- Stands still in a robot's mast and holds a belt pulley against turning, through the middle of a spinning reducer.
- Datum: z 0 on the plate that it stands on; mm.
- Plate: 8 thick, 12 mm bore, 3.4 mm holes at radius 11, every 45 degrees from 90 to 270. Two 3.98 mm dowel holes at radius 11, 50 degrees to each side of 0.
- Reducer: 14 mm bore from z 10.5 to 75, turning at up to 1,500 rpm. Screw heads that turn with it reach down to z 7.5, out to radius 13.
- Pulley: bore tapers 1 in 10, from 13.16 at z 81 to 11.96 at z 93. An M12 x 1 locknut above it, z 94.5 to 99.9, pulls with 8 kN.
- Belt: pulls the pulley sideways at z 94, with 854 N at the worst torque. A bearing in the arm holds the pulley against that at z 76 to 81.
- A 4 mm vacuum tube runs through; at the top it needs a bush of 8 mm outside.
- Torque: 34 N m at worst, with no play.
- 200 a year.

The reducer's bore fixes the outside: 13.4 mm leaves 0.3 mm all round. The tube and its bush fix the inside at 8 mm. What remains must carry 34 N m.

The bore is 9 mm up to z 54, where drills from both ends meet. There the stress is 34,000 × 6.7 / 2,521 = 90 MPa, and the shaft twists about 0.8 degrees in all at that worst load. The belt bends it too, but its 854 N acts only 15.5 mm above the middle of the bearing: 13,200 N mm, or 64 MPa just under the taper. With the twist's 82 MPa there, that makes √(64² + 3 × 82²) = 156 MPa. At the thread's root, 8 kN on 41 mm² gives 196 MPa. The taper strains the shaft more. With friction of 0.15 the pulley presses on it with 8,000 / (0.05 + 0.15) = 40,000 N over 475 mm², or 84 MPa, and round the bore that becomes 2 × 84 / (1 − 8² / 12.6²) = 281 MPa. Soft 303 would yield, and soft 420, at about 345 MPa, has little to spare. So I use 420 bar, hardened and tempered to yield at 500 MPa or more.

It is turned in one piece with its 30 mm foot, so that taper and spigot share an axis. Five M3 threads hold the foot down. Two pressed 4 mm dowels at radius 11 take the torque, because screws in clearance holes could creep. They stand 16.85 mm apart, so each takes 34,000 / 16.85 = 2,020 N. The dowel holes are drilled and reamed through foot and plate together, with the screws tight, and the two pieces stay a pair.

The part in FreeCAD (millimetres):

```python
"""Shoulder shaft. Stands still in the mast and holds the shoulder pulley on a taper. Two dowels in its foot take the 34 N m, with 2020 N each. Origin: the underside of its foot."""

import math
import FreeCAD as App
import Part
from FreeCAD import Vector

REACH_UNIT = dict(flange=74, circle=64, screws=8, body=54, depth=26, out_z=19, length=52.5, bore=14, shaft=18, out=45, out_circle=34, hub=27, hub_circle=20.5)
LINK_Z = 383
REACH_PLATE_Z = 303
REACH_PLATE_T = 8
SHAFT_FOOT_Z = REACH_PLATE_Z + REACH_PLATE_T
FOOT_H = 5
JOINT_BORE = 8
NECK_D = 12
NECK_THREAD = 7
SHOULDER_FOOT_D, SHOULDER_FOOT_R, SHOULDER_WAY = 30, 11, (9, 54)  # the bore is wider up to that level, and is drilled from both ends
SHOULDER_BEARING = 4
SHOULDER_DOWEL, SHOULDER_DOWEL_SIDE = (4, 12), 50
TAPER, TAPER_L = 0.1, 12  # the shoulder pulley's seat, 1 in 10
BEARING = {"628": (8, 24, 8), "6000": (10, 26, 8), "7001": (12, 28, 8), "6803": (17, 26, 5), "71802": (15, 24, 5)}
LEAD_IN = 0.4
PRESS = 0.02


def polar(r, angle):
    return r * math.cos(math.radians(angle)), r * math.sin(math.radians(angle))


def drilled(shape, points, z, d, depth):
    return shape.cut([Part.makeCylinder(d / 2, depth, Vector(x, y, z - depth)) for x, y in points])


def profile(outside, inside):
    """Half section (r, z) of a turned piece, from its steps (diameter, up to z) outside and inside; both lists begin with the lower end's z.
    A step with two diameters is a cone. Outer corners get a lead-in where there is room."""
    def stairs(steps):
        z, points = steps[0], []
        for *d, top in steps[1:]:
            points, z = points + [p for p in ((d[0] / 2, z), (d[-1] / 2, top)) if p not in points], top
        return points
    corners, section = stairs(outside) + stairs(inside)[::-1], []
    for a, b, c in zip(corners[-1:] + corners, corners, corners[1:] + corners[:1]):
        (ur, uz), (vr, vz), back, on = (b[0] - a[0], b[1] - a[1]), (c[0] - b[0], c[1] - b[1]), math.dist(a, b), math.dist(b, c)
        cut = min(LEAD_IN, 0.2 * back, 0.2 * on) if b[0] and ur * vz - uz * vr > 0.99 * back * on else 0
        section += [(b[0] - cut * ur / back, b[1] - cut * uz / back), (b[0] + cut * vr / on, b[1] + cut * vz / on)] if cut else [b]
    return section


def revolved(outside, inside):
    points = [Vector(r, 0, z) for r, z in profile(outside, inside)]
    section = Part.Face(Part.makePolygon(points + points[:1]))
    return section.revolve(Vector(0, 0, 0), Vector(0, 0, 1), 360)


SHOULDER_FOOT_HOLES = [polar(SHOULDER_FOOT_R, angle) for angle in range(90, 271, 45)]
SHOULDER_DOWEL_HOLES = [polar(SHOULDER_FOOT_R, s * SHOULDER_DOWEL_SIDE) for s in (1, -1)]
SHOULDER_PULLEY_Z, SHOULDER_W, STEM_D = LINK_Z + SHOULDER_BEARING, BEARING["6803"][2], REACH_UNIT["bore"] - 0.6
SHOULDER_NECK = SHOULDER_PULLEY_Z + SHOULDER_W + TAPER_L - SHAFT_FOOT_Z  # the taper's small end, above the shaft's foot
SHOULDER_END = SHOULDER_NECK + NECK_THREAD + 1
SHOULDER_SHAFT_STEPS = ([-REACH_PLATE_T, (NECK_D - 0.03, 0), (SHOULDER_FOOT_D, FOOT_H), (STEM_D, SHOULDER_NECK - (STEM_D - NECK_D) / TAPER), (STEM_D, NECK_D, SHOULDER_NECK), (NECK_D, SHOULDER_END)],
                        [-REACH_PLATE_T, SHOULDER_WAY, (SHOULDER_WAY[0], JOINT_BORE, SHOULDER_WAY[1] + 0.18), (JOINT_BORE, SHOULDER_END)])

shaft = revolved(*SHOULDER_SHAFT_STEPS)
shaft = drilled(shaft, SHOULDER_FOOT_HOLES, FOOT_H, 3, FOOT_H)
shaft = drilled(shaft, SHOULDER_DOWEL_HOLES, FOOT_H, SHOULDER_DOWEL[0] - PRESS, FOOT_H)

result = shaft
Part.show(result)
```
